Design the post on which a claw's idler crank turns. Take the top of the base plate as zero, with up positive.

The plate is 2.5 mm thick and has a 3.1 mm reamed hole. A steel spacer, 9 mm across with a 3.03 mm bore, stands on it up to +3. Above that come a 0.5 mm nylon washer with a 3.9 mm bore, and the crank, 2.5 mm thick with a 4 mm reamed hole. The crank may be 0.1 mm thicker, with 0.1 mm of powder a face; the washer may add 0.05 mm.

An M3 lock nut, 4 mm high, pulls up under the plate. The crank must stay free when it is tight, yet gear centres depend on the post standing still under 185 N from the side.

The screw maker already runs our other pivots at 17.5 mm under the head; the same length would suit him. 20,000 a year.

The post needs two fits, so the screw has two plain steps. The crank runs on the upper one; the lower one locates the post.

The upper shoulder is 3.96 mm in diameter and 3.5 mm long. Crank and washer reach 3.35 mm at their thickest, and heading may lose 0.1 mm, so at least 0.05 mm stays free. Its lower end presses on the spacer, and the nut clamps shoulder, spacer and plate into one stiff post.

The lower shank is 3.05 mm: a press fit in the spacer, and 0.05 mm of play in the plate. It is 5 mm long and ends 0.5 mm above the plate's underside. If it came through, the nut would seat on it and clamp nothing.

The screw is headed from 23MnB4, thread rolled, hardened and ground. It keeps the 17.5 mm of the other pivots, which leaves 4.5 mm of thread below the nut.

The part in CadQuery (millimetres):

```python
"""Idler screw. Its shoulder clamps the spacer to the base, and the two stand as one post.

z = 0 is the head's bearing face, 6.5 mm above the top of the base plate; the thread points down.
"""

import cadquery as cq

PLATE = 2.5
M3 = 3
M3_PITCH = 0.5
PIVOT_HOLE = 4  # reamed and left bare; it runs greased on a screw's ground shoulder
EDGE = 0.3  # lead-in chamfers
IDLER_HOLE = 3.1
PIVOT_PLAY, SHANK_PLAY = 0.04, 0.05  # on the diameter
PIN_D, SHANK_D = PIVOT_HOLE - PIVOT_PLAY, IDLER_HOLE - SHANK_PLAY
PIN_EDGE = 0.1  # small, as the shoulder's end bears on the spacer
NECK_D, NECK = 2.3, 0.6  # thread relief under the lower shank
FACE_GAP = 0.15  # at each running face: room for 0.06 to 0.1 of powder on every plate, and end play
SHEET_SCATTER, SHOULDER_SCATTER = 0.1, 0.1  # each way, of a plate's thickness (EN 485-4) and of a headed shoulder's length
IDLER_SPACER_LENGTH = 3
WASHER = 0.5
PAN_HEAD, PAN_CROWN_R = (5, 1.9), 1.1
CROSS_SPAN, CROSS_WIDTH, CROSS_DEPTH = 2.8, 0.7, 1.4  # of the shoulder screws: straight walls for the header's punch
CROSS_CONE = (1.8, 0.6)  # the funnel in the middle of the cross, at its mouth and its floor
PIVOT_SCREW = 17.5
IDLER_SHOULDER = WASHER + PLATE + 2 * FACE_GAP + SHEET_SCATTER + SHOULDER_SCATTER
IDLER_SHANK = IDLER_SPACER_LENGTH + PLATE - M3_PITCH  # fitted, through the spacer and into the base; the nut stops a pitch short of it
IDLER_STEPS = [(PIN_D, IDLER_SHOULDER), (SHANK_D, IDLER_SHOULDER + IDLER_SHANK)]


def cross_points():
    """The outline of the shoulder screws' cross recess."""
    half, tip = CROSS_WIDTH / 2, CROSS_SPAN / 2
    arm = [(tip, -half), (tip, half), (half, half)]
    return [(c * x - s * y, s * x + c * y) for c, s in ((1, 0), (0, 1), (-1, 0), (0, -1)) for x, y in arm]


steps = IDLER_STEPS

radius, height = PAN_HEAD[0] / 2, PAN_HEAD[1]
lead, end = M3 / 8, steps[-1][1]
root = EDGE - PIN_EDGE
plain, start = [], 0
for diameter, depth in steps:
    plain += [(diameter / 2, -start), (diameter / 2, PIN_EDGE - depth), (diameter / 2 - PIN_EDGE, -depth)]
    start = depth

screw = (
    cq.Workplane("XZ")
    .moveTo(0, height - CROSS_DEPTH)
    .lineTo(CROSS_CONE[1] / 2, height - CROSS_DEPTH)
    .lineTo(CROSS_CONE[0] / 2, height)
    .lineTo(radius - PAN_CROWN_R, height)
    .tangentArcPoint((PAN_CROWN_R, -PAN_CROWN_R))
    .lineTo(radius, 0)
    .lineTo(plain[0][0] + root, 0)
    .tangentArcPoint((-root, -root))
    .polyline(
        [
            *plain[1:],
            (NECK_D / 2, -end),
            (NECK_D / 2, -end - NECK),
            (M3 / 2, -end - NECK),
            (M3 / 2, lead - PIVOT_SCREW),
            (M3 / 2 - lead, -PIVOT_SCREW),
            (0, -PIVOT_SCREW),
        ],
        includeCurrent=True,
    )
    .close()
    .revolve(360, (0, 0, 0), (0, 1, 0))
)
cross = cq.Workplane("XY").workplane(offset=height).polyline(cross_points()).close().extrude(-CROSS_DEPTH)

result = screw.cut(cross)
```
